A drone's camera gimbal hangs from this plate, which floats on four rubber dampers. Datum: the yaw axis, at the upper face of the yaw motor; y runs aft.

The motor is 18 mm across and hangs below. It has a 6 mm pilot, 0.8 high, a 4 mm bore for leads, and two M1.6 threads at x ±5.5. A 3 mm pin turns with the camera at 11 mm radius and rises 2 mm above the datum. It stands aft of the axis at rest and must be stopped about 3° past 90° each way.

The dampers' tops lie 6.7 mm below the datum, at (±13.7, −23.6) and (±15, 24.5). Each has a 4.4 mm neck with a groove 1.85 mm wide.

Side walls stand at x ±22 and a front wall at y −28.6; round-nosed screw towers reach in to x ±17.5 between y −22.5 and −16.5. Electronics hang 5.7 mm above the datum. The gimbal weighs 75 g and pulls 7 N in a hard landing. 2,000 a year.

The motor's face lies 6.7 mm above the dampers, so a flat plate would need four spacers. I bend the height into the part instead: four tabs cranked down at 45°, laser-cut with the rest from 5052, which bends well. At 2,000 a year that needs no press tool.

The sheet is 1.9 mm thick, to fill the dampers' 1.85 mm grooves. Each tab ends in a 7.4 mm disc with a 4.4 mm hole, through which the damper is pulled. The front tabs stay narrow beside the screw towers, so the plate can sway.

A 6.2 mm hole takes the motor's pilot and passes the leads; two 2 mm holes take its screws. The pin runs in a curved slot 3.7 mm wide, whose ends stop it at about 93° each way. No separate stop is needed.

The model, in OpenSCAD:

```openscad
/*
Gimbal plate. Stands on the dampers, with 1.2 mm of room to sway, and carries the yaw motor.

Drawn in the airframe's coordinates: the brief's datum lies at y = -171, z = 35.5.
*/

$fn = 96;
eps = 0.1;

SIDES = [1, -1];
NOSE_W = 24;
VISOR_FOOT = 19.5;
YAW_Y = -171;  // the yaw axis
YAW_RANGE = 90;
OVERRUN = 3;
GM_L = 9;
GM_PCD = 11;
PILOT_D = 6;
PIN_D = 3;
STOP_R = 11;
LINK_TOP = 26.5;
GIMBAL_PLATE_T = 1.9;
GIMBAL_PLATE_Z = LINK_TOP + GM_L;
LEDGE_TOP = VISOR_FOOT;
DAMPER_H = 9.3;
DAMPER_NECK = 4.4;
FRONT_DAMPER = [13.7, -194.6];
REAR_DAMPER = [15, -146.5];
// the plate's four tabs are cranked down to the dampers
TAB_END_D = 7.4;
TAB_W = 6.4;
TAB_FLAT = 7.4;
CRANK_ANGLE = 45;

TAB_Z = LEDGE_TOP + DAMPER_H;
CRANK_RUN = (GIMBAL_PLATE_Z - TAB_Z) / tan(CRANK_ANGLE);
// where the plate's middle plane bends
CRANKS = [
    FRONT_DAMPER.y + TAB_FLAT,
    FRONT_DAMPER.y + TAB_FLAT + CRANK_RUN,
    REAR_DAMPER.y - TAB_FLAT - CRANK_RUN,
    REAR_DAMPER.y - TAB_FLAT
];

low = TAB_Z + GIMBAL_PLATE_T / 2;
high = GIMBAL_PLATE_Z + GIMBAL_PLATE_T / 2;
reach = 2 * TAB_FLAT;
bend_r = 1.5 * GIMBAL_PLATE_T;

function reverse(list) = [for (i = [len(list) - 1 : -1 : 0]) list[i]];

// A closed outline from its +x half.
function symmetric(half) = concat(half, [for (p = reverse(half)) [-p[0], p[1], p[2]]]);

// The arc that rounds corner b between its neighbours a and c.
function corner(a, b, c, r) =
    let (
        u = (a - b) / norm(a - b),
        v = (c - b) / norm(c - b),
        half = acos(u * v) / 2,
        centre = b + (u + v) / norm(u + v) * r / sin(half),
        first = b + u * r / tan(half) - centre,
        start = atan2(first[1], first[0]),
        sweep = sign(cross(v, u)) * (180 - 2 * half),
        steps = ceil($fn * abs(sweep) / 360)
    )
    [for (i = [0 : steps]) centre + r * [cos(start + sweep * i / steps), sin(start + sweep * i / steps)]];

// A polygon with rounded corners; a third value gives a corner its radius.
module outline(points) {
    n = len(points);
    xy = [for (p = points) [p[0], p[1]]];
    polygon([
        for (i = [0 : n - 1])
            each is_num(points[i][2])
                ? corner(xy[(i + n - 1) % n], xy[i], xy[(i + 1) % n], points[i][2])
                : [xy[i]]
    ]);
}

// The points and their mirror images across the middle.
module both(points) {
    for (p = points, side = SIDES)
        translate([side * p.x, p.y]) children();
}

module arc_slot(radius, middle, sweep, width) {
    angles = [for (i = [0 : $fn]) middle - sweep / 2 + sweep * i / $fn];
    polygon(concat(
        [for (a = angles) (radius + width / 2) * [cos(a), sin(a)]],
        [for (a = reverse(angles)) (radius - width / 2) * [cos(a), sin(a)]]
    ));
    for (side = SIDES)
        rotate(middle + side * sweep / 2) translate([radius, 0]) circle(d = width);
}

// The plate from above.
module gimbal_plan() {
    fx = FRONT_DAMPER.x;
    fy = FRONT_DAMPER.y;
    rx = REAR_DAMPER.x;
    ry = REAR_DAMPER.y;
    front = fx + 2;
    rear = rx + TAB_END_D / 2 - 0.5;
    nose = YAW_Y - 6.5;

    difference() {
        union() {
            outline(symmetric([
                [front - TAB_W, nose, 1],
                [front - TAB_W, fy + 3, 1],
                [fx, fy],
                [front, fy],
                [front, nose],
                [rear, YAW_Y - 3, 2],
                [rear, ry],
                [rear - TAB_W, ry],
                [rear - TAB_W, YAW_Y + 4],
                [7.5, YAW_Y + 4],
                [4, YAW_Y + 6.5, 3]
            ]));
            both([FRONT_DAMPER, REAR_DAMPER]) circle(d = TAB_END_D);
        }
        both([FRONT_DAMPER, REAR_DAMPER]) circle(d = DAMPER_NECK);
        translate([0, YAW_Y]) {
            arc_slot(STOP_R, 90, 2 * (YAW_RANGE + OVERRUN) - 4, PIN_D + 0.7);  // its ends stop the yaw
            circle(PILOT_D / 2 + 0.1);
            both([[GM_PCD / 2, 0]]) circle(1);
        }
    }
}

// One face of the cranked sheet, at distance d above its middle plane.
function sheet_face(d) =
    let (shift = d * tan(CRANK_ANGLE / 2))
    [
        [CRANKS[0] - reach, low + d],
        [CRANKS[0] - shift, low + d, bend_r - d],
        [CRANKS[1] - shift, high + d, bend_r + d],
        [CRANKS[2] + shift, high + d, bend_r + d],
        [CRANKS[3] + shift, low + d, bend_r - d],
        [CRANKS[3] + reach, low + d]
    ];

module cranked_sheet() {
    rotate([90, 0, 90])
        linear_extrude(2 * NOSE_W, center = true)
            outline(concat(sheet_face(GIMBAL_PLATE_T / 2), reverse(sheet_face(-GIMBAL_PLATE_T / 2))));
}

intersection() {
    cranked_sheet();
    translate([0, 0, TAB_Z - eps])
        linear_extrude(GIMBAL_PLATE_Z + GIMBAL_PLATE_T - TAB_Z + 2 * eps)
            gimbal_plan();
}
```
